An aluminium robot arm carries its elbow between two prongs, and this part is the removable right one, fitted after the elbow is in place. From the elbow axis, x away from the shoulder and z to the arm's back, it bolts to the arm's flat face with M5 threads at (−156, −13), (−132, −10), (−105, 10), (−156, 69) and (−130, 69) and 4 mm dowels, standing 4 mm out, at (−105, 24) and (−175, 22); it supports the inner ring of a 50 x 65 x 7 bearing that starts 1 mm inside that face, behind a wave washer, with a radial load of at most 1.9 kN. A 12 mm cable bundle must leave the arm beside the motor, at about x −130, z 54, cross the outside under a cover that seats 15 mm out from the arm's face, and enter the elbow through the bearing; an M4 screw at (−78, 32) holds its clip. The motor's sockets, 22 x 9 mm round (−143, 24), end 1.5 mm inside the arm's face, and their plugs and leads must pass through this part. The cover takes M3 screws at (−171, 62), (−169, −12), (−16, 46) and (−37, −25), and the stub of its moulding gate, at (47, 0), needs a relief 8 mm across and 0.6 mm deep. A 4 mm gauge pin goes through at (−41, 0) into the elbow to set its angle. The outline starts at x −182 and carries on the arm's, which at the flat face has radii of 59.9 mm about the shoulder axis, at x −260, and 47.4 mm about the elbow axis, joined by an arc of 378 mm at the back and a hollow one of 217 mm in front. Make 1,500 a year, for indoor use.

A plate with a bearing stub, a cable channel and an outline that follows the arm would waste much metal if milled from solid. I cast it in A356-T6 by gravity and mill both sides.

It is 15 mm thick, so its outer face is the cover's seat. The stub is 8 mm long: 1 mm for the wave washer and 7 mm for the bearing. It is milled to 49.98 mm so that the ring can slide. The cable bore inside it leaves a wall of over 4 mm, and its outer mouth is rounded to 5 mm because the cables bend over it.

One dowel has a hole and the other a slot that points at the first, so small errors in spacing cannot jam the plate. A window over the motor's rear end gives room for its plugs and lets the bundle out into a trough 11 mm deep.

The weak place is between the two upper screw recesses and this window, where only 1.4 mm of metal remains.

CAD program (build123d, mm):

```python
"""Prong plate. The origin is on the shoulder axis, 260 mm from the elbow axis, in the arm's middle plane; the arm's flat face is y = -45, and the cover's side looks to -y."""

import math
from collections import namedtuple
from build123d import *

ARM_LENGTH = 260
DRAFT = 2
GATE_POCKET = (8, 0.6)  # room in the seat of a large cover for the stub of its gate
PLATE_DOWEL, DOWEL_SLOT = (4, 4.5), 1  # a side plate takes one dowel in a hole and the other in a slot; travel of all dowel slots
BARREL_RADIUS, PRONG_RADIUS = 61.5, 49
BOW = [(0, 0, BARREL_RADIUS, -215), (ARM_LENGTH, 0, PRONG_RADIUS, 380)]
PRONG_ROOT, ROOT_CORNER = 78, 20
ARM_RIGHT = -45
ARM_RIM = 60
BEARINGS = {2: (60, 78, 10), 3: (50, 65, 7), 5: (30, 42, 7)}  # by joint, 3 being the elbow: bore, outside, width; each floats on its journal against a wave washer
WAVE_FITTED = 1
GAUGE = 4
GAUGE_RADIUS = {1: 99, 2: 48, 3: 41, 4: 47.5, 5: 31, 6: 20.25}
SLIP = 0.02
PITCH = {2.5: 0.45, 3: 0.5, 4: 0.7, 5: 0.8, 6: 1, 8: 1.25}
CLEARANCE = {2.5: 2.9, 3: 3.4, 4: 4.5, 5: 5.5, 6: 6.6, 8: 9}


def polar(radius, angle, centre=(0, 0)):
    return centre[0] + radius * math.cos(math.radians(angle)), centre[1] + radius * math.sin(math.radians(angle))


def bearing_of(a, b):
    return math.degrees(math.atan2(b[1] - a[1], b[0] - a[0]))


Holes = namedtuple("Holes", "kind d depth spots out pitch along", defaults=[0, None])
WAYS = {"+X": (1, 0, 0), "-X": (-1, 0, 0), "+Y": (0, 1, 0), "-Y": (0, -1, 0), "+Z": (0, 0, 1), "-Z": (0, 0, -1)}
LEAD_IN, TAP_RUNOUT, SUNK_HEAD = 0.5, 2.5, 2.24  # chamfer; pitches drilled past a thread; countersink over screw diameter


def holes(kind, d, depth, face, level, spots, pitch=0):
    """Holes in the face that looks along an axis at level; spots are given in the two other coordinates."""
    k = "XYZ".index(face[1])
    return Holes(kind, d, depth, [(*s[:k], level, *s[k:]) for s in spots], WAYS[face], pitch)


def dowel_slot(d, depth, face, level, spot, pivot=(0, 0)):
    """It points at the pilot or the other dowel, so its flanks clock the piece whatever the distance between the two"""
    here, there = holes("slot", d, depth, face, level, [spot, pivot]).spots
    return Holes("slot", d, depth, [here], WAYS[face], along=(Vector(there) - Vector(here)).normalized())


ELBOW_AXIS = (ARM_LENGTH, 0)
PRONG_WINDOW = [(92, 1), (145, 1), (147, 36), (139, 62), (96, 62), (92, 42)]
PRONG_TROUGH, TROUGH_FLOOR = (125, 170, 38, 61), 4  # the harness leaves the window in this
PRONG_SCREWS, PRONG_DOWELS = [(104, -13), (128, -10), (155, 10), (104, 69), (130, 69)], [(155, 24), (85, 22)]
ARM_COVER_SCREWS = [(89, 62), (91, -12), (244, 46), (223, -25)]
PRONG_CLIP, ARM_GATE = (182, 32), (ARM_LENGTH + 47, 0)
PRONG_THICK = ARM_RIM + ARM_RIGHT
PRONG_HOLES = {
    "screw heads": holes("bore", 10, 7, "-Y", -ARM_RIM, PRONG_SCREWS),
    "screws": holes("drill", 5.5, PRONG_THICK, "-Y", -ARM_RIM, PRONG_SCREWS),
    "cover screws": holes("tap", 3, 7, "-Y", -ARM_RIM, ARM_COVER_SCREWS),
    "clip": holes("tap", 4, 8, "-Y", -ARM_RIM, [PRONG_CLIP]),
    "gate relief": holes("bore", *GATE_POCKET, "-Y", -ARM_RIM, [ARM_GATE]),
    "dowel": holes("ream", *PLATE_DOWEL, "+Y", ARM_RIGHT, PRONG_DOWELS[:1]),
    "second dowel": dowel_slot(*PLATE_DOWEL, "+Y", ARM_RIGHT, *PRONG_DOWELS[::-1]),
    "gauge": holes("ream", GAUGE, PRONG_THICK, "+Y", ARM_RIGHT, [(ARM_LENGTH - GAUGE_RADIUS[3], 0)])}


def rounded_outline(circles, inset=0):
    """A face bounded by circles and the lines or arcs that touch them."""
    spans = []
    for (*a, ra, bow), (*b, rb, _) in zip(circles, circles[1:] + circles[:1]):
        way, apart = bearing_of(a, b), math.dist(a, b)
        if bow:
            p, q = abs(bow - ra), abs(bow - rb)
            centre = polar(p, way + math.copysign(math.degrees(math.acos((p * p + apart * apart - q * q) / (2 * p * apart))), bow), a)
            leave, land = (bearing_of(centre, c) + 180 * (bow < 0) for c in (a, b))
        else:
            leave = land = way - math.degrees(math.acos((ra - rb) / apart))
        spans.append((polar(ra - inset, leave, a), leave, polar(rb - inset, land, b), land, bow))
    with BuildSketch() as face:
        with BuildLine():
            for (start, leave, end, land, bow), following in zip(spans, spans[1:] + spans[:1]):
                if bow:
                    TangentArc(start, end, tangent=polar(1, leave + 90))
                else:
                    Line(start, end)
                TangentArc(end, following[0], tangent=polar(1, land + 90))
        make_face()
    return face.sketch


def polygon(corners, radius=0):
    with BuildSketch() as face:
        Polygon(*corners, align=None)
        if radius:
            fillet(face.vertices(), radius)
    return face.sketch


def oblong(u0, u1, v0, v1, radius=0):
    return polygon([(u0, v0), (u1, v0), (u1, v1), (u0, v1)], radius)


def across(face, y0, y1, taper=0, edge=0):
    """A side view (x, z) extruded from y0 to y1, drawn in by taper, its far edge rounded."""
    with BuildPart() as body:
        with BuildSketch(Plane.XZ.offset(-y0)):
            add(face)
        way = (0, math.copysign(1, y1 - y0), 0)
        extrude(amount=abs(y1 - y0), dir=way)
        if taper:
            draft(body.faces().filter_by(Plane.XZ, reverse=True), Plane((0, y0, 0), z_dir=way), taper)
        if edge:
            fillet(body.faces().sort_by(Axis((0, 0, 0), way))[-1].edges(), edge)
    return body.part


def turned(profile):
    """A solid of revolution about z from (diameter, z) corners."""
    with BuildPart() as body:
        with BuildSketch(Plane.XZ):
            Polygon(*[(d / 2, z) for d, z in profile], align=None)
        revolve(axis=Axis.Z)
    return body.part


def pitch_of(group):
    return group.pitch or PITCH[group.d]


def slot_mouth(group):
    with BuildSketch(Plane(group.spots[0], x_dir=group.along, z_dir=group.out)) as mouth:
        SlotCenterToCenter(DOWEL_SLOT, group.d)
    return mouth.sketch.face()


def hole_bodies(*groups):
    """What the tools take out for these groups of holes."""
    bodies = []
    for group in groups:
        d, depth = group.d, group.depth
        if group.kind == "slot":
            bodies.append(Solid.extrude(slot_mouth(group), Vector(group.out) * -depth))
            continue
        if group.kind == "tap":
            core, end = d - pitch_of(group), depth + TAP_RUNOUT * pitch_of(group)
            side = [(d, 0), (d, -depth), (core, -depth), (core, -end)]
        elif group.kind == "seat":
            side = [(d + 2 * LEAD_IN, 0), (d, -LEAD_IN), (d, -depth)]
        elif group.kind == "lead":
            side = [(d + 2 * depth, 0), (d, -depth)]
        elif group.kind == "sunk":
            side = [(SUNK_HEAD * d, 1), (SUNK_HEAD * d, 0), (CLEARANCE[d], (CLEARANCE[d] - SUNK_HEAD * d) / 2), (CLEARANCE[d], -depth)]
        elif group.kind == "ream":
            side = [(d, 0), (d, -depth), (d - 0.2, -depth), (d - 0.2, -depth - 1)]
        else:
            side = [(d, 0), (d, -depth)]
        tool = turned([(0, side[0][1]), *side, (0, side[-1][1])])
        bodies += [Plane(spot, z_dir=group.out) * tool for spot in group.spots]
    return bodies


def prong_outline(inset=0):
    """The wide part of the link arm, seen from the side."""
    with BuildSketch() as face:
        add(rounded_outline(BOW, inset))
        add(oblong(-100, PRONG_ROOT - 2 + inset, -100, 100), mode=Mode.SUBTRACT)
        fillet(face.vertices().group_by(Axis.X)[0], ROOT_CORNER + 2 - inset)
    return face.sketch


def drawn_in(y):
    return abs(y) * math.tan(math.radians(DRAFT))


def journal(axis, centre, level):
    """The hollow stub on which a bearing's inner ring slides."""
    bore, end = BEARINGS[axis][0] - SLIP, WAVE_FITTED + BEARINGS[axis][2]
    stub = turned([(0, 0), (bore, 0), (bore, end - LEAD_IN), (bore - 2 * LEAD_IN, end), (0, end)])
    return Plane((centre[0], level, centre[1]), z_dir=(0, 1, 0)) * stub


def prong_slab(stock=0):
    return across(prong_outline(drawn_in(ARM_RIGHT + stock)), ARM_RIGHT + stock, -ARM_RIM, DRAFT) - across(oblong(*PRONG_TROUGH, 7), ARM_RIGHT - TROUGH_FLOOR, -ARM_RIM - 2, -DRAFT)


SidePlate = namedtuple("SidePlate", "slab window axis centre level thickness")
PRONG = SidePlate(prong_slab, polygon(PRONG_WINDOW, 7), 3, ELBOW_AXIS, ARM_RIGHT, PRONG_THICK)
MOUTH = 5  # radius of the edge that the harness lies over


def side_plate_openings(sizes):
    radius, depth = BEARINGS[sizes.axis][0] / 2 - 3.8, sizes.thickness + 14
    with BuildPart() as bore:
        with BuildSketch(Plane.XZ) as half:
            Polygon((0, -1), (radius + MOUTH + 1, -1), (radius + MOUTH + 1, 0), (radius, 0), (radius - drawn_in(depth), depth), (0, depth), align=None)
            fillet(half.vertices().sort_by_distance((radius, 0))[0], MOUTH)
        revolve(axis=Axis.Z)
    outside = sizes.level - sizes.thickness
    return [across(sizes.window, sizes.level + 2, outside - 2, -DRAFT), Plane((sizes.centre[0], outside, sizes.centre[1]), z_dir=(0, 1, 0)) * bore.part]


sizes = PRONG
drilled = PRONG_HOLES

with BuildPart() as plate:
    add(sizes.slab())
    add(journal(sizes.axis, sizes.centre, sizes.level))
    add(side_plate_openings(sizes), mode=Mode.SUBTRACT)
    add(hole_bodies(*drilled.values()), mode=Mode.SUBTRACT)

result = plate.part
```
